Make the upper half of the clamp that holds a drone's arm in its frame. The arm is a 35 mm tube with a 1.5 mm wall. Its axis is the datum for height, and the clamp's centre for length and width.

The frame plate lies flat 22 mm above the axis. It has 4.5 mm holes at 13 mm each way along the tube and 22.5 mm each way across, and 9.5 mm openings at the centre and at 22.5 mm across. The lower half has M5 threads at 22.5 mm across. The tube has a 3.1 mm hole on top, at the centre, for locating it.

The rotor lifts with 150 N, 577 mm from the clamp's centre: 87 N m. The tube must neither turn nor slide, yet come out for repair with the plate in place. Spray mist reaches the clamp. We need 2,000 a year.

Every section along the tube is the same, so I extrude the profile in 6063-T6 and saw it to 42 mm. The saddle is then milled from the plate face, so that its height is true. Once drilled and tapped, the block is anodised against the spray mist.

Length sets the grip. With the pressure spread as a triangle towards each end, the couple's arm is about 28 mm, so 87 N m presses with 3.1 kN. The block is 56 mm wide, which leaves 3.5 mm outside the M4 threads.

It stops 0.6 mm short of the tube's axis. With a lower half made alike, 1.2 mm stays open, and the M5 bolts squeeze the tube instead of closing the blocks on each other. They pass through 5.5 mm holes.

Four M4 threads, 13 mm deep, take the plate's screws. An M3 thread in the middle takes a screw whose tip enters the tube's hole and stops it turning or sliding. All three clamp screws are reached through the plate's openings.

CAD program (build123d, mm):

```python
"""Upper seat, drawn upside down: the tube's axis is at z = 0 and the plate face at z = -22. The tip of its middle screw clocks the tube. With that screw out and the clamp slack, the arm pulls out of the frame."""

from build123d import *

CLEAR = {3: 3.4, 4: 4.5, 5: 5.5, 6: 6.6}
PITCH = {3: 0.5, 4: 0.7, 5: 0.8, 6: 1}
DRILL_POINT = 0.3  # of the diameter
PLATE_GAP = 44
SEAT_L = 42
SEAT_W = 56
SEAT_GAP = 1.2
SEAT_CHAMFER = 1
SEAT_BOLT_X, SEAT_BOLT_Y, SEAT_THREAD = 13, 22.5, 13
SEAT_PINCH = [(0, SEAT_BOLT_Y), (0, -SEAT_BOLT_Y)]
SEAT_HOLES = [(sx * SEAT_BOLT_X, sy * SEAT_BOLT_Y) for sx in (1, -1) for sy in (1, -1)]
TUBE_D = 35


def half_section(outside, inside=None):
    """The half section of a round piece about z, from rows of (diameter, height)."""
    inside = inside or [(0, outside[0][1]), (0, outside[-1][1])]
    with BuildSketch(Plane.XZ) as section:
        Polygon(*[(d / 2, z) for d, z in [*outside, *reversed(inside)]], align=None)
    return section.sketch


def blind_hole(d, depth, thread=0, thread_depth=0):
    """What a drill, and a tap after it, take out below z = 0."""
    mouth = [(thread, -thread_depth), (thread, 0)] if thread else []
    with BuildPart() as hole:
        revolve(half_section([(0.01, -depth - DRILL_POINT * d), (d, -depth), (d, -thread_depth), *mouth]), Axis.Z)
    return hole.part


def tapped_hole(thread, depth):
    return blind_hole(thread - PITCH[thread], depth + 2 * PITCH[thread], thread, depth)


def seat_section(bore=TUBE_D):
    with BuildSketch() as section:
        with Locations((0, -SEAT_GAP / 2)):
            Rectangle(SEAT_W, (PLATE_GAP - SEAT_GAP) / 2, align=(Align.CENTER, Align.MAX))
        chamfer(section.vertices(), SEAT_CHAMFER)
        Circle(bore / 2, mode=Mode.SUBTRACT)
    return section.sketch


def seat_half(pinch_d):
    """One half of the clamp round an arm's root, tapped at its corners for a centre plate."""
    with BuildPart() as seat:
        extrude(Plane.YZ * seat_section(), SEAT_L / 2, both=True)
        with Locations((0, 0, -PLATE_GAP / 2)), Locations(*SEAT_HOLES), Locations(Rot(180, 0, 0)):
            add(tapped_hole(4, SEAT_THREAD), mode=Mode.SUBTRACT)
        with Locations(*SEAT_PINCH):
            Hole(pinch_d / 2)
    return seat.part


with BuildPart() as seat:
    add(seat_half(CLEAR[5]))
    Hole(1.5)

result = seat.part
```
